- Lower jaw of an outdoor earth clamp: an eyebolt pulls a stranded conductor down into it.
- Conductors: 7 to 21 mm across, lying level along the mounting plate.
- Eyebolt: M12 shank. Its eye is 20 thick along the conductor and 30 wide, and the top of its opening is 30 above the shank's shoulder. Over the opening it is 29 long, and those ends are rounded underneath to an 18 radius. It must draw down far enough to grip the thinnest conductor.
- Plate: zinc-coated steel, sloping at 50°, with a 14.3 hole for the shank and an M4 thread 12 higher up the slope.
- A second clamp sits 44.45 away, along the conductor.
- While the eye is loose, the part must neither slide nor turn.
- Pull 8.3 kN at 20 Nm. Needed: 4,000 a year.

To grip a 7 mm conductor, the eye has to sink between two supports. So the saddle is a small trough: a 4 mm floor and two end walls, 22 apart at the floor, with the 20 mm eye between them. The conductor lies across the tops, in cradles whose lowest point is at 29. With the eye on the floor its opening tops out at 34, which leaves 5 mm.

The cradles have a radius of 19, so thick and thin conductors both settle at the bottom, and the eye's rounded ends sink in with 1 mm of play. Each wall is about 3 mm thick there and carries half of 8.3 kN, some 40 MPa averaged over its width.

Bronze suits copper conductors and weather, and it casts easily. Walls have 1.5° of draft. Only the underside is milled, since it carries the current. The finished saddle is tinned all over, because bare bronze would eat away the plate's zinc in the wet.

A 13 mm hole passes the shank. A countersunk M4 screw, 12 up the slope, holds the saddle while the eye is open. At 31 long it leaves 13 mm to its neighbour.

The part in build123d (millimetres):

```python
"""Saddle."""

from math import radians, tan
from build123d import *

DRAFT = 1.5
SADDLE_L, SADDLE_W, SADDLE_H, SADDLE_FLOOR, SADDLE_GAP = 35, 31, 33, 4, 22
CRADLE_Z, CRADLE_R = 29, 19
SADDLE_HOLE, SCREW_X, SCREW_HOLE, SINK_D = 13, 12, 4.5, 9.2  # a screw keeps the saddle upright while its eye is loose


def rounded(corners):
    """A closed outline through corners (x, y, radius)."""
    return FilletPolyline([c[:2] for c in corners], radius=[c[2] for c in corners], close=True)


def saddle_casting():
    """The conductor lies along y, in the cradles of the two end walls."""
    with BuildPart() as saddle:
        with BuildSketch():
            RectangleRounded(SADDLE_L, SADDLE_W, 3)
        extrude(amount=SADDLE_H, taper=DRAFT)
        with BuildSketch(Plane.YZ):
            with BuildLine():
                low, high = SADDLE_GAP / 2, SADDLE_GAP / 2 + SADDLE_H * tan(radians(DRAFT))
                rounded([(-low, SADDLE_FLOOR, 1), (low, SADDLE_FLOOR, 1), (high, SADDLE_FLOOR + SADDLE_H, 0), (-high, SADDLE_FLOOR + SADDLE_H, 0)])
            make_face()
        extrude(amount=SADDLE_L, both=True, mode=Mode.SUBTRACT)
        with Locations((0, 0, CRADLE_Z + CRADLE_R)):
            Cylinder(CRADLE_R, SADDLE_W, rotation=(90, 0, 0), mode=Mode.SUBTRACT)
    return saddle.part


with BuildPart() as saddle:
    add(saddle_casting())
    Hole(SADDLE_HOLE / 2)
    with Locations((SCREW_X, 0, SADDLE_FLOOR)):
        CounterSinkHole(SCREW_HOLE / 2, SINK_D / 2, counter_sink_angle=90)

result = saddle.part
```
